- Closes the back of a humanoid robot's pelvis, and ties its two side plates to the top plate and the seat skids.
- Datum: midway between the hips, on their pitch axis; x sideways, z up. All neighbours end in one plane, 49 mm behind it.
- Top plate: M5 threads at x ±55 and ±120, z 78.
- Side plates, 12 mm thick: M5 threads at x ±151, z 32 and 50.
- Skids, 8 mm thick: M4 threads at x ±26, z -30 and -40.
- It carries a 140 g brake resistor unit, 40 mm wide and 90 mm high, centred at x 0, z 21. Its two M3 ears are 98 mm apart, one above the other, and it needs air on both faces.
- The waist drive, 96 mm in diameter, hangs upright inside the pelvis at x 0, from z 72 to -18. It comes within 1 mm of the neighbours' plane, so no screw may stand out of the plate's front there.
- Each hip drive twists its side plate with up to 137 N m; the top plate shares this.
- Cable plugs, centred near z ±17, are reached from behind, outboard of x ±50: keep that open below z 20.
- One a year, indoors.

All the neighbours end in one plane, so a flat plate reaches every thread without a bend. It is laser-cut from 6 mm 6061, drilled, tapped and anodised.

The outline is a T. The upper bar is 318 mm wide and runs from z 22 to 86, over the threads of top and side plates. Its lower edge at z 22 leaves the way to the hip drives' plugs open. The stem narrows downward to the skids' screws and ends at z -46.

A window 52 mm wide, from z -18 to 64, lies behind the brake resistor, so air reaches its back. Between the unit and the round waist drive it has 7 mm in the middle and 11 mm at the unit's edges. The unit's ears are screwed into M3 threads just above and below that window. The ears are 2 mm thick, so M3 x 8 screws end flush with the plate's front; longer ones would reach the waist drive. Two more windows, 95 x 28 mm, take weight out of the bar and leave closed strips along the screws. Eight M5 and four M4 screws hold the plate, all driven from behind.

CAD program (OpenSCAD, mm):

```openscad
// Pelvis rear. Ties the side plates together

$fn = 96;

HIP_X = 115;  // hip roll axes from the middle
CLEARANCE_M4 = 4.5;
CLEARANCE_M5 = 5.5;

LARGE_OD = 96;
LARGE_MOUNT_FACE = 20;
RING = 12;  // plate that holds a large drive
HIP_FACE = HIP_X + 50;  // output faces of the hip pitch drives
PELVIS_HALF = HIP_FACE - LARGE_MOUNT_FACE + RING;
PELVIS_DEPTH = LARGE_OD / 2 + 1;
PELVIS_TOP = 72;  // underside of the top plate
PELVIS_REAR_T = 6;
SKID_X = 26;
PELVIS_SIDE_X = PELVIS_HALF - RING / 2;

// Screw places, as [x, z]
SIDE_REAR_SCREWS = [for (s = [1, -1], z = [32, 50]) [s * PELVIS_SIDE_X, z]];
TOP_REAR_SCREWS = [for (x = [-120, -55, 55, 120]) [x, PELVIS_TOP + RING / 2]];
CHOPPER_LENGTH = 90;  // the brake resistor unit, upright on the plate's back
CHOPPER_Z = 21;
SKID_REAR_SCREWS = [for (s = [1, -1], z = [-30, -40]) [s * SKID_X, z]];
EAR = 8;
// The two screws of a bought unit's case.
CHOPPER_SCREWS = [for (s = [1, -1]) [0, CHOPPER_Z + s * (CHOPPER_LENGTH + EAR) / 2]];

top = PELVIS_TOP + RING;

function unit(v) = v / norm(v);

// The arc that rounds corner p, between its neighbours a and b.
function arc(a, p, b, r) =
    let (
        u = unit(a - p),
        w = unit(b - p),
        half = acos(u * w) / 2,
        centre = p + unit(u + w) * r / sin(half),
        start = p + u * r / tan(half) - centre,
        from = atan2(start[1], start[0]),
        sweep = sign(cross(p - a, b - p)) * (180 - 2 * half),
        steps = ceil($fn * abs(sweep) / 360)
    )
    [for (i = [0 : steps]) centre + r * [cos(from + sweep * i / steps), sin(from + sweep * i / steps)]];

function xy(c) = [c[0], c[1]];

// An outline through [u, v, radius] corners.
module outline(corners) {
    n = len(corners);
    polygon([
        for (i = [0 : n - 1])
            each arc(xy(corners[(i + n - 1) % n]), xy(corners[i]), xy(corners[(i + 1) % n]), corners[i][2])
    ]);
}

module window(u0, u1, v0, v1, radius = 5.5) {
    translate([u0 + radius, v0 + radius])
        offset(r = radius)
            square([u1 - u0 - 2 * radius, v1 - v0 - 2 * radius]);
}

// The corners of an outline that is symmetric about v, from those of its right half.
function both_ways(half) = [
    each half,
    for (i = [len(half) - 1 : -1 : 0]) [-half[i][0], half[i][1], half[i][2]]
];

module drill(places, diameter) {
    for (p = places)
        translate(p)
            circle(d = diameter);
}

translate([0, PELVIS_DEPTH + PELVIS_REAR_T, 0])
    rotate([90, 0, 0])
        linear_extrude(height = PELVIS_REAR_T)
            difference() {
                outline(both_ways([
                    [36, -46, 6],
                    [46, 22, 10],
                    [PELVIS_HALF + 2, 22, 4],
                    [PELVIS_HALF + 2, top + 2, 4]
                ]));
                for (w = [[-135, -40, 36], [40, 135, 36], [-26, 26, -18]])
                    window(w[0], w[1], w[2], 64, 10);
                drill(TOP_REAR_SCREWS, CLEARANCE_M5);
                drill(SIDE_REAR_SCREWS, CLEARANCE_M5);
                drill(SKID_REAR_SCREWS, CLEARANCE_M4);
                drill(CHOPPER_SCREWS, 3);  // tapped M3
            }
```
